- A fork that holds a pivot above a flat steel plate. Two carry the feet of the front dampers on the suspension arms; the third carries a link on the engine's tray.
- Pivot axis: 38 mm above the plate.
- Between the fork's sides goes an eye up to 32 mm across, with a steel sleeve 51.6 mm long. An M10 bolt clamps that sleeve, and the eye swings round it.
- Load: 3.5 kN square to the plate, when a damper's buffer meets in a jolt.
- Stones, mud, water.
- Three per vehicle, so 6,000 a year.

Welding two loose ears to a plate would mean aligning two holes each time. A single folded piece keeps them in line, so I laser-cut 5 mm S355 and fold it into a U. Being steel, it welds straight onto the arm or tray, and is powder-coated with it.

The ears stand 52 mm apart, 0.4 mm more than the sleeve, and the bolt pulls them in that little to clamp it. The inner bend radius is 6.5 mm. From the pivot to the inside of the base is 33 mm, so a 32 mm eye swings freely.

Each ear is 40 mm wide, with a 10.5 mm hole, and reaches 18 mm above the axis, rounded at the corners. Beside the holes 295 mm² remain, so 3.5 kN gives 12 MPa; the bolt's bearing pressure is 35 MPa. The folds bear more: each ear's middle stands 9 mm outside the flat of the base, so its 1.75 kN bends a section of 167 mm³ with 15.8 N·m. That gives at most 95 MPa, and S355 yields at 355 MPa. The base also has a 13 mm hole in its middle.

The model, in CadQuery:

```python
"""Steel clevis. Its pivot lies along y through the origin, and the plate's top is z = -38.
tilt: degrees by which the base and its 13 mm hole lean about x; here 0, so the base is level."""

from math import cos, radians, sin
import cadquery as cq

CLEVIS_HOLE = 10.5
CLEVIS_GAP, CLEVIS_T, CLEVIS_W, CLEVIS_H, CLEVIS_END = 52, 5, 40, 38, 18
CLEVIS_SPAN = CLEVIS_GAP + 2 * CLEVIS_T


def trough(span, floor, r):
    """A block across the clevis, with its tilted floor rounded into its sides."""
    y, a = span / 2, radians(tilt)
    base = [(side * y, (floor - side * y * sin(a)) / cos(a)) for side in (-1, 1)]
    return (
        cq.Workplane("YZ")
        .polyline([(-y, CLEVIS_W), *base, (y, CLEVIS_W)])
        .close()
        .extrude(CLEVIS_W / 2, both=True)
        .edges("|X and (not >Z)")
        .fillet(r)
    )


tilt = 0

# The cheeks' outline, with rounded ends
outline = (
    cq.Workplane("XZ")
    .center(0, (CLEVIS_END - 2 * CLEVIS_H) / 2)
    .rect(CLEVIS_W, CLEVIS_END + 2 * CLEVIS_H)
    .extrude(CLEVIS_SPAN, both=True)
    .edges("|Y")
    .fillet(16)
)
pin = cq.Workplane("XZ").circle(CLEVIS_HOLE / 2).extrude(CLEVIS_SPAN, both=True)
kingpin = (
    cq.Workplane("XY")
    .circle(13 / 2)
    .extrude(-2 * CLEVIS_H)
    .rotate((0, 0, 0), (1, 0, 0), -tilt)
)

clevis = (
    trough(CLEVIS_SPAN, -CLEVIS_H, 6.5 + CLEVIS_T)
    .cut(trough(CLEVIS_GAP, CLEVIS_T - CLEVIS_H, 6.5))
    .intersect(outline)
    .cut(pin)
    .cut(kingpin)
)

result = clevis
```
